This piece holds a vehicle's two charging contacts, at 54.6 V and 20 A, and keeps them apart from a steel wall and each other. All sizes are from the middle of the charging port. The contacts sit 17 mm to each side, with 22 mm heads on M6 studs that pass back through 16.2 mm holes in the 4 mm wall. In each hole a nylon spacer, 15 mm across and 6 mm long, sits on the stud between the block's back and the nut. The wall has M3 threads 36 mm to each side. In front, the body's skin has its outer face 12.7 mm from the wall and an opening of 90 x 32 mm with 8 mm corners; the contact heads must stand in front of the skin. 300 vehicles a year, one each.

The block has to insulate, hold its shape round two studs and fill the port neatly. Acetal does this and mills cleanly from plate; at 300 a year a mould isn't worth making.

It measures 86 x 28 mm with 6 mm corners, so a gap of 2 mm runs round it in the opening. At 12 mm thick it ends just behind the skin's outer face, and the contact heads on its face stand clear in front.

The studs pass through 6.6 mm holes, which centre them in the wall's 16.2 mm holes, 5 mm from the steel all round; the nylon spacers fill most of that gap. Between the two heads 12 mm remains.

Two M3 screws hold the block. Their heads sink into 6.5 mm counterbores, 6 mm deep, out of reach of a charger's contacts. Nearly 5 mm of acetal lies between each counterbore and the nearest contact head.

CAD program (build123d, mm):

```python
"""Charge block."""

from build123d import *

PORT = (90, 32)
PORT_R = 8
CHARGE_POLE_Y = 17
CHARGE_SCREW_Y = 36
CHARGE_BLOCK_T = 12
CLEAR = {3: 3.4, 4: 4.5, 5: 5.5, 6: 6.6, 8: 9, 12: 13.5}
UP = Rot(0, 0, 0)
HEAD = (Align.CENTER, Align.CENTER, Align.MAX)


def at(x, y, z, way=UP):
    return Pos(x, y, z) * way


def grid(long, wide, z=0, way=UP):
    """The corners of a rectangle about the origin; two places if it has no length or no width."""
    return [at(x, y, z, way) for x in sorted({-long / 2, long / 2}) for y in sorted({-wide / 2, wide / 2})]


def sunk(places, depth):
    return [place * Pos(0, 0, -depth) for place in places]


CHARGE_POLES, CHARGE_SCREWS = grid(2 * CHARGE_POLE_Y, 0), grid(2 * CHARGE_SCREW_Y, 0)


def holes(places, d, depth):
    with Locations(*[place * Pos(0, 0, 0.5) for place in places]):
        Cylinder(d / 2, depth + 0.5, align=HEAD, mode=Mode.SUBTRACT)


def slab(long, wide, r, z0, z1, place=UP, mode=Mode.ADD):
    with BuildSketch(Plane(place).offset(z0)) as plan:
        RectangleRounded(long, wide, r)
    extrude(plan.sketch, amount=z1 - z0, mode=mode)


thick = CHARGE_BLOCK_T
with BuildPart() as block:
    slab(PORT[0] - 4, PORT[1] - 4, PORT_R - 2, 0, thick)
    holes(sunk(CHARGE_POLES, -thick), CLEAR[6], thick)
    holes(sunk(CHARGE_SCREWS, -thick), CLEAR[3], thick)
    holes(sunk(CHARGE_SCREWS, -thick), 6.5, 6)

result = block.part
```
